Top plate for a robot cell's welded base, 400 a year. Origin: cabinet front, on the middle line; z from the floor.

It lies on a frame 586 wide, from y = -337 to 1,367, whose top is at z = 154. It carries a sheet cabinet, held by M5 screws at x = ±186 (y = 64, 195, 235, 455, 500, 920, 1,290), at y = -11 (x = 0, ±105) and at y = 1,341 (x = ±150). M6 screws hold a chain post (x = -73, y = 146 and 190), a backplate (x = 2, y = 805 and 1,226) and an air tank (x = -152 and -44, y = 891 and 999).

A mast's M12 screws pass through to a pad below, at x = ±80 and ±135, y = 480 and 720. Cables and air tubes need 50 mm ways at (60, 800), (-135, 235), (40, -75), (135, 235) and (-98, 805). There's no access from below once the cell stands on its feet.

With no access from below, every M5 and M6 screw has to find its thread in the plate itself. That sets the thickness: 6 mm gives the M6 screws one diameter of thread and the M5 screws a little more. The mast's heavy load goes into the pad, so here its eight holes are plain, 13.5 mm.

I laser-cut the plate from S235 with all its large holes, and tap the 19 M5 and eight M6 holes in a jig.

The plate is 610 mm wide and runs from y = -345 to 1,375. It stands 12 mm over the frame at the sides and 8 mm at the ends, which leaves a ledge for the fillet weld underneath. The outside corners have a 10 mm radius, since people walk past them.

The part in CadQuery (millimetres):

```python
"""Deck."""

import cadquery as cq

CLEARANCE = {3: 3.4, 4: 4.5, 5: 5.5, 6: 6.6, 8: 9, 10: 11, 12: 13.5, 16: 17.5}
DECK_Z, DECK_T, DECK_W, DECK_Y = 160, 6, 610, (-345, 1375)
FRAME_TOP = DECK_Z - DECK_T
DECK_WAYS, WAY_D = [(60, 800), (-135, 235), (40, -75)], 50  # the cables pass under the mast
AIR_WAYS = [(135, 235), (-98, 805)]  # and so do the air receiver's tubes
SOLE_Y = (455, 745)
SOLE_SCREWS = [(x, y) for x in (-135, -80, 80, 135) for y in (480, 720)]
CHAIN_X, CHAIN_T, CHAIN_Y = 82, 36, 168
TROUGH_T, TROUGH_PLAY = 2, 1
CHAIN_POST_X = -CHAIN_X - CHAIN_T / 2 - TROUGH_PLAY - TROUGH_T
CHAIN_POST_FOOT, CHAIN_POST_SCREWS = 50, 44
CABINET_W = 350
CABINET_L = 1330
PLINTH_OUT = 20
PLINTH_SCREW_YS, PLINTH_REAR_XS = (64, 195, 235, 455, 500, 920, 1290), (-150, 150)
RECESS_SCREW_XS = (-105, 0, 105)
RECEIVER_X, RECEIVER_Y, RECEIVER_SCREWS = AIR_WAYS[1][0], 945, 108
BACKPLATE_X, BACKPLATE_END, BACKPLATE_FLANGE = -20, 1256, 36


def grid_of(xs, ys):
    return [(x, y) for x in xs for y in ys]


def both(size, middle=0):
    """Two places, size apart."""
    return middle - size / 2, middle + size / 2


def plinth_screws():
    """The plinth's screws: left, right, front and rear."""
    edge = PLINTH_OUT / 2 + 1
    return (
        grid_of(both(CABINET_W + 2 * edge), PLINTH_SCREW_YS)
        + grid_of(RECESS_SCREW_XS, [-edge])
        + grid_of(PLINTH_REAR_XS, [CABINET_L + edge])
    )


def chain_post_screws():
    return grid_of([CHAIN_POST_X + CHAIN_POST_FOOT - 20], both(CHAIN_POST_SCREWS, CHAIN_Y))


def backplate_screws():
    return grid_of([BACKPLATE_X + BACKPLATE_FLANGE - 14], (SOLE_Y[1] + 60, BACKPLATE_END - 30))


def receiver_screws():
    return grid_of(both(RECEIVER_SCREWS, RECEIVER_X), both(RECEIVER_SCREWS, RECEIVER_Y))


def make_deck():
    return (
        cq.Workplane("XY", origin=(0, 0, FRAME_TOP))
        .center(0, sum(DECK_Y) / 2)
        .rect(DECK_W, DECK_Y[1] - DECK_Y[0])
        .extrude(DECK_T)
        .edges("|Z")
        .fillet(10)
        .faces(">Z")
        .workplane(origin=(0, 0, DECK_Z))
        .pushPoints(DECK_WAYS + AIR_WAYS)
        .hole(WAY_D)
        .pushPoints(SOLE_SCREWS)
        .hole(CLEARANCE[12])
        # tapped through, M5 and M6
        .pushPoints(plinth_screws())
        .hole(5)
        .pushPoints(chain_post_screws() + backplate_screws() + receiver_screws())
        .hole(6)
    )


result = make_deck()
```
